A refrigerated tray forms the mill's grinding chamber, and a rod shakes the samples through its floor. A rubber diaphragm closes the opening round the rod, and a 6 mm hole at the lowest point of its fold lets water out. Design that floor. Its centre is the datum.

The tray's wall stands on it: 1 mm stainless sheet, 296 mm square outside with 20 mm corners. From below, a ring with a 178 mm bore clamps the diaphragm against the floor. The ring has six M4 threads on a 193 mm circle, the first at 15 degrees. Two sealing beads press on the floor at radii of 91.5 and 101.5 mm. The diaphragm's middle moves from 13 mm below its rim to 21 mm above, up to 35 times a second.

A temperature probe with a 5 mm stem passes at (-120, -120).

The floor gets as cold as -50 °C, must shed melt water and is wiped with detergent or 70% ethanol. We build 300 a year.

The diaphragm decides most of this part. On every upward stroke it bends round the lower edge of the opening, and a laser-cut edge would wear through it. That edge is therefore rounded by 1.5 mm after cutting. The radius needs more than the wall's 1 mm of metal, so the floor is 2 mm thick.

The opening is 178 mm across, like the ring's bore, so the rubber bends at the same place upward and downward. The rounding ends at a radius of 90.5 mm, and the inner sealing bead still lands on flat metal.

I use stainless steel 304, which bears water and cleaning agents without a coating and welds to the wall. The outline is the wall's own, 296 mm square with 20 mm corners.

Six 4.5 mm holes let the ring's screws go in from above, where the user can reach them. A 5.3 mm hole takes the probe. Water leaves through the large opening, so the floor has no drain of its own.

The part in CadQuery (millimetres):

```python
"""Tray floor."""

from math import cos, radians, sin
import cadquery as cq

CLEAR = {3: 3.4, 4: 4.5, 5: 5.5, 6: 6.6}
TRAY = 296
TRAY_R = 20
FLOOR_T = 2
MOUTH = 178
EDGE_R = 1.5
CLAMP_SCREWS = [(96.5 * cos(radians(a)), 96.5 * sin(radians(a))) for a in range(15, 360, 60)]
TRAY_SENSOR = (-120, -120)
PROBE_D = 5


floor = (
    cq.Workplane("XY")
    .box(TRAY, TRAY, FLOOR_T, centered=(True, True, False))
    .edges("|Z")
    .fillet(TRAY_R)
    .faces(">Z")
    .workplane(origin=(0, 0, 0))
    .hole(MOUTH)
    .faces("<Z")
    .edges(cq.selectors.RadiusNthSelector(-1))
    .fillet(EDGE_R)  # the diaphragm rolls on it
)
floor = (
    floor.faces(">Z")
    .workplane(origin=(0, 0, 0))
    .pushPoints(CLAMP_SCREWS)
    .hole(CLEAR[4])
    .faces(">Z")
    .workplane(origin=(0, 0, 0))
    .pushPoints([TRAY_SENSOR])
    .hole(PROBE_D + 0.3)
)

result = floor
```
